The shelf carries a mower's batteries and electrics above its motors. Load: 9 kg, times five in jolts. Cooling air must pass down both ends. 300 a year.

Datum: front wall's inner face, mid-width; x rearwards, y left, z up from the shelf's underside (mm).

- Side walls y ±310; rear wall x 246, varying by 2.
- Motor brackets, 4 thick, reach up to z 0: on the side walls from x 0 to 165, on the front wall from y ±232 outwards.
- M6 nuts in the front wall: y ±172, z 39. Ledges at z 0, tapped M6: x 222, y ±192.
- M6, battery strap: x 55, y ±170.
- M4, drivers: x 26 and 164, y ±238.
- M4, contactor: x 150 and 216, y 65.
- M4, main fuse: x 136 and 220, y 140.
- M4, small fuses: x 153 and 213, y 7, 31 and 106.
- M4, x 206: y 207, 273, -216 and -274.
- M3 standoffs, board: x 139 and 229, y -12, -92 and -172.
- Leads down, up to 9 thick: x 119, y -80 to 50.

One tray of 2 mm galvanised sheet does the work. It is laser-cut and folded twice, and needs no paint inside the box.

The front lip is 53 mm high, takes the two M6 bolts and stiffens the long edge. If it carried the whole jolt alone, 440 N spread over the 344 mm between its bolts, it would see about 20 MPa. The rear lip is 16 mm high.

The shelf is 584 mm wide, so 18 mm stays open at each end for the air, and 14 mm just below it where the motor brackets line the side walls. Its rear edge stands 4 mm off the wall, and the ledge holes are slots 4 mm longer than they are wide; together they absorb the error in the box's depth.

All units are screwed from above, where a spanner can't reach beneath. The holes are therefore sized for self-clinching nuts and standoffs: 4.2 mm for M3, 5.4 for M4 and 8.7 for M6. The leads go through one 190 x 18 mm slot. A rubber edge strip lines it, so that the sheet can't chafe them, and leaves 187 x 15 mm.

The part in build123d (millimetres):

```python
"""Shelf, in the mower's coordinates: x forward, y left, z up. The brief's datum lies at x -202, z 313, and its x runs rearwards."""

import math
from collections import namedtuple
from build123d import *

SHEET = 2
CLEAR = {3: 3.4, 4: 4.5, 6: 6.6, 8: 9, 10: 11, 12: 13, 16: 17}  # clearance holes
CLINCH = {3: (4.2, 6.3, 1.5), 4: (5.4, 7.9, 2), 6: (8.7, 11, 4)}  # self-clinching nuts: hole, body, height
REAR_X = -200
BOX_BACK = -450
BOX_FRONT = REAR_X - SHEET
SHELF_Z, SHELF_Y, SHELF_LIP, SHELF_BOLT_Y, SHELF_BOLT_Z = 313, 292, 366, 172, 352  # the air goes down past its ends
SHELF_GAP = 4
SHELF_HEEL = 16
LEDGE_BOLT = (-424, 192)
BATTERY_X = -257
BATTERY_BOLT_Y = 170
BOARD = (100, 170)
BOARD_AT = (-386, -92)
BOARD_INSET = 5
Unit = namedtuple("Unit", "spots holes")  # a unit on the shelf: where its copies stand, and its two screw holes
DRIVER = Unit([(-297, -238), (-297, 238)], [(-69, 0), (69, 0)])
CONTACTOR = Unit([(-385, 65)], [(-33, 0), (33, 0)])
FUSE = Unit([(-380, 140)], [(-42, 0), (42, 0)])
CHARGE_FUSE, RELAY_FUSE, CONTROL_FUSE = (Unit([(-385, y)], [(-30, 0), (30, 0)]) for y in (106, 31, 7))
SOLENOID = Unit([(-408, 240)], [(0, -33), (0, 33)])
RECEIVER = Unit([(-408, -245)], [(0, -29), (0, 29)])
Z = Vector(0, 0, 1)
SIDES = (-1, 1)  # right, left


def rounded(points):
    """A face through (u, v) or (u, v, corner radius)."""
    spots, turns = [Vector(p[0], p[1]) for p in points], []
    for k, point in enumerate(points):
        here, radius = spots[k], point[2] if len(point) > 2 else 0
        back, on = (spots[k - 1] - here).normalized(), (spots[(k + 1) % len(spots)] - here).normalized()
        half = math.radians(back.get_angle(on)) / 2
        reach = radius / math.tan(half)
        turns.append((here + back * reach, here + (back + on).normalized() * (radius / math.sin(half) - radius), here + on * reach) if radius else (here,))
    edges = [Edge.make_three_point_arc(*turn) for turn in turns if len(turn) == 3]
    edges += [Edge.make_line(a[-1], b[0]) for a, b in zip(turns, turns[1:] + turns[:1]) if (a[-1] - b[0]).length > 1e-6]
    return Face(Wire(edges))


def folded(points, thickness):
    """The section of a folded sheet: points run along one face, with the metal on their left; a third number is that bend's inside radius."""
    spots = [Vector(p[0], p[1]) for p in points]
    lefts = [Z.cross(b - a).normalized() for a, b in zip(spots, spots[1:])]
    near, far = [], []
    for point, spot, before, after in zip(points, spots, lefts[:1] + lefts, lefts + lefts[-1:]):
        other, turn = spot + (before + after) * (thickness / (1 + before.dot(after))), before.cross(after).Z
        inside = point[2] if len(point) > 2 else thickness
        radii = (0, 0) if abs(turn) < 1e-9 else (inside + thickness, inside) if turn > 0 else (inside, inside + thickness)
        near.append((spot.X, spot.Y, radii[0]))
        far.append((other.X, other.Y, radii[1]))
    return rounded(near + far[::-1])


BOARD_HOLES = [(i * (BOARD[0] / 2 - BOARD_INSET), j * (BOARD[1] / 2 - BOARD_INSET)) for i in SIDES for j in (-1, 0, 1)]
BOARD_SPOTS = [(BOARD_AT[0] + x, BOARD_AT[1] + y) for x, y in BOARD_HOLES]
UNIT_SCREWS = [(x + u, y + v) for unit in (DRIVER, CONTACTOR, FUSE, CHARGE_FUSE, RELAY_FUSE, CONTROL_FUSE, SOLENOID, RECEIVER) for x, y in unit.spots for u, v in unit.holes]
LEDGE_BOLTS = [(LEDGE_BOLT[0], side * LEDGE_BOLT[1]) for side in SIDES]
CABLE_SLOT_X, CABLE_SLOT = -321, (190, 18)

back = BOX_BACK + SHEET + SHELF_GAP
with BuildPart() as piece:
    with BuildSketch(Plane.XZ):
        add(folded([(back, SHELF_Z + SHELF_HEEL), (back, SHELF_Z), (BOX_FRONT, SHELF_Z), (BOX_FRONT, SHELF_LIP)], SHEET))
    extrude(amount=SHELF_Y, both=True)
    with BuildSketch(Plane.YZ.offset(BOX_FRONT)):
        with Locations(*[(side * SHELF_BOLT_Y, SHELF_BOLT_Z) for side in SIDES]):
            Circle(CLEAR[6] / 2)
    extrude(amount=-SHEET, mode=Mode.SUBTRACT)
    with BuildSketch(Plane.XY.offset(SHELF_Z)):
        with Locations(*LEDGE_BOLTS):
            SlotCenterToCenter(SHELF_GAP, CLEAR[6])
        with Locations(*UNIT_SCREWS):
            Circle(CLINCH[4][0] / 2)
        with Locations(*BOARD_SPOTS):
            Circle(CLINCH[3][0] / 2)
        with Locations(*[(BATTERY_X, side * BATTERY_BOLT_Y) for side in SIDES]):
            Circle(CLINCH[6][0] / 2)
        with Locations((CABLE_SLOT_X, 0)):
            SlotOverall(*CABLE_SLOT, rotation=90)
    extrude(amount=SHEET, mode=Mode.SUBTRACT)

result = piece.part
```
